- Job: the whole clamp of a small lamp. It grips a board by itself and opens when one hand squeezes it.
- Datum: the hinge axis, horizontal and parallel to the board's edge.
- Board: 18 mm thick, edge 118 mm from the datum, mid-plane 16.7 mm above it. Reach in from the edge: at most 65 mm.
- Soft sleeves, 7.6 mm outside, cover whatever touches the board.
- Lamp stud, on the side away from the board, pointing 8.5° down: two grooves curved at 12.5 mm radius about the datum, each for 3.8 mm round wire, centres 7.7 mm apart. They need a pinch of about 100 N.
- Loads: the lamp tips the clamp with 0.66 N m about the board's edge; hold 1.5 times that. Grip the board with at most 35 N, the lamp's weight aside.
- Opening: at least 40 mm, for at most 70 N by hand.
- Indoors, handled daily. 20,000 a year.

The grooves fix the wire at 3.8 mm and its coil at 12.5 mm mean radius. One length of hard-drawn spring wire can then be hinge, spring and jaws, bent in one run on a CNC former, stress-relieved, nickel-plated and baked.

The legs cross, so the coil's spreading shuts the jaws and a squeeze opens them while winding the coil tighter. They cross 2.1 mm either side of the middle plane and clear each other by 0.4 mm.

With 3.46 turns, and free legs formed 43° wider than they sit, the jaws press with about 29 N. Over some 49 mm of jaw that resists 1.4 N m, twice the load. The knees, 100 mm from the axis, need about 58 N for 40 mm of opening.

The middle turn is wound at 6.2 mm pitch. The stud spreads it 1.5 mm, at about 70 N/mm, for 105 N.

Each jaw is an open loop, 57 × 38 mm on centres, with R10 bends that a sleeve can be pushed round.

CAD program (FreeCAD, mm):

```python
"""Spring wire."""

from math import cos, radians, sin, tan

import FreeCAD as App
import Part
from FreeCAD import Vector

DROOP = 8.5  # the clamp's centre line falls toward the head
SHELF_T = 18
WIRE_D, COIL_R = 3.8, 12.5
CLOSE_PITCH, STUD_PITCH = 3.9, 6.2  # as wound: the middle turn is drawn into the stud's seats, on which it presses
LEG_ANGLE, LEG_REACH, LEG_LEAD = 8, 113, 12
LEG_SIDE = 2.1  # the legs hook past each other this far off the middle plane
LEG_BEND_R, NECK_BEND_R = 14, 8
COIL_WRAP = 3 * 360 + 180 - 2 * LEG_ANGLE
LOOP_L, LOOP_W, LOOP_R, LOOP_SHOULDER, LOOP_END = 57, 38, 10, 24, 12
COVER_D = 7.6
JAW_BITE = 0.2  # the soft cover is pressed so far into the shelf
SHELF_Z = LEG_REACH * sin(radians(DROOP))

drooped = App.Rotation(Vector(0, 1, 0), DROOP)


def coil_point(angle):
    """The wire's centre, so many degrees from the middle of the coil; the middle turn stands open for the stud."""
    opened = max(-180, min(180, angle))
    y = (opened * STUD_PITCH + (angle - opened) * CLOSE_PITCH) / 360
    return drooped.multVec(Vector(-COIL_R * cos(radians(angle)), y, COIL_R * sin(radians(angle))))


def jaw_place(side):
    """Where the upper (1) or lower (-1) jaw lies flat on the shelf."""
    z = SHELF_Z + side * ((SHELF_T + COVER_D) / 2 - JAW_BITE)
    x = z * tan(radians(DROOP)) - LEG_REACH / cos(radians(DROOP))
    return App.Placement(Vector(x, 0, z), App.Rotation(Vector(1, 0, 0), 90 - 90 * side))


def loop_corners():
    """The wire's way round a jaw."""
    half = [
        Vector(0, LEG_SIDE, 0),
        Vector(-LOOP_SHOULDER, LOOP_W / 2, 0),
        Vector(-LOOP_L, LOOP_W / 2, 0),
    ]
    end = half[0] + (half[1] - half[0]).normalize() * LOOP_END
    return [*[Vector(corner.x, -corner.y, 0) for corner in half], half[2], half[1], end]


def leg_corners(side):
    """From the coil to the upper (1) or lower (-1) jaw: the leg crosses over to it from the other side."""
    start = coil_point(side * COIL_WRAP / 2)
    lead = drooped.multVec(Vector(-cos(radians(LEG_ANGLE)), 0, -side * sin(radians(LEG_ANGLE))))
    spread = COIL_R / cos(radians(LEG_ANGLE)) + LEG_REACH * tan(radians(LEG_ANGLE))
    knee = drooped.multVec(Vector(-LEG_REACH, -side * LEG_SIDE, -side * spread))
    loop = [jaw_place(side).multVec(corner) for corner in loop_corners()]
    return [start, start + lead * LEG_LEAD, knee, *loop]


def bent_line(points, radii):
    """Straight lengths through the points, with a bend of the given radius at each inner one."""
    edges = []
    at = points[0]
    for before, corner, after, radius in zip(points, points[1:], points[2:], radii):
        into, out = (corner - before).normalize(), (after - corner).normalize()
        half_turn = into.getAngle(out) / 2
        setback = radius * tan(half_turn)
        bend_start, bend_end = corner - into * setback, corner + out * setback
        bend_middle = corner + (out - into).normalize() * (radius / cos(half_turn) - radius)
        edges.append(Part.LineSegment(at, bend_start).toShape())
        edges.append(Part.Arc(bend_start, bend_middle, bend_end).toShape())
        at = bend_end
    return [*edges, Part.LineSegment(at, points[-1]).toShape()]


def smooth_line(points, into, out):
    """One smooth curve through evenly spaced points, with the given unit directions at its ends."""
    last = len(points) - 1
    pace = points[0].distanceToPoint(points[1])
    poles = [
        points[0],
        points[0] + into * (pace / 3),
        *points[1:-1],
        points[-1] - out * (pace / 3),
        points[-1],
    ]
    knots = [k * pace for k in range(last + 1)]
    curve = Part.BSplineCurve()
    curve.buildFromPolesMultsKnots(poles, [4, *(last - 1) * [1], 4], knots, False, 3)
    # each round moves the inner poles by what the curve still misses its points
    for _ in range(60):
        for k in range(1, last):
            curve.setPole(k + 2, curve.getPole(k + 2) + points[k] - curve.value(knots[k]))
    return curve.toShape()


bends = [LEG_BEND_R, LEG_BEND_R, NECK_BEND_R, *4 * [LOOP_R]]
lower_corners = leg_corners(-1)[::-1]
upper_corners = leg_corners(1)
lower = bent_line(lower_corners, bends[::-1])  # from the jaw to the coil
upper = bent_line(upper_corners, bends)  # from the coil to the jaw
steps = 56
coil = smooth_line(
    [coil_point(COIL_WRAP * (k / steps - 0.5)) for k in range(steps + 1)],
    (lower_corners[-1] - lower_corners[-2]).normalize(),
    (upper_corners[1] - upper_corners[0]).normalize(),
)
path = Part.Wire([*lower, coil, *upper])

section = Part.Wire([Part.makeCircle(WIRE_D / 2, lower_corners[0], lower_corners[1] - lower_corners[0])])
result = path.makePipeShell([section], True, False)
Part.show(result)
```
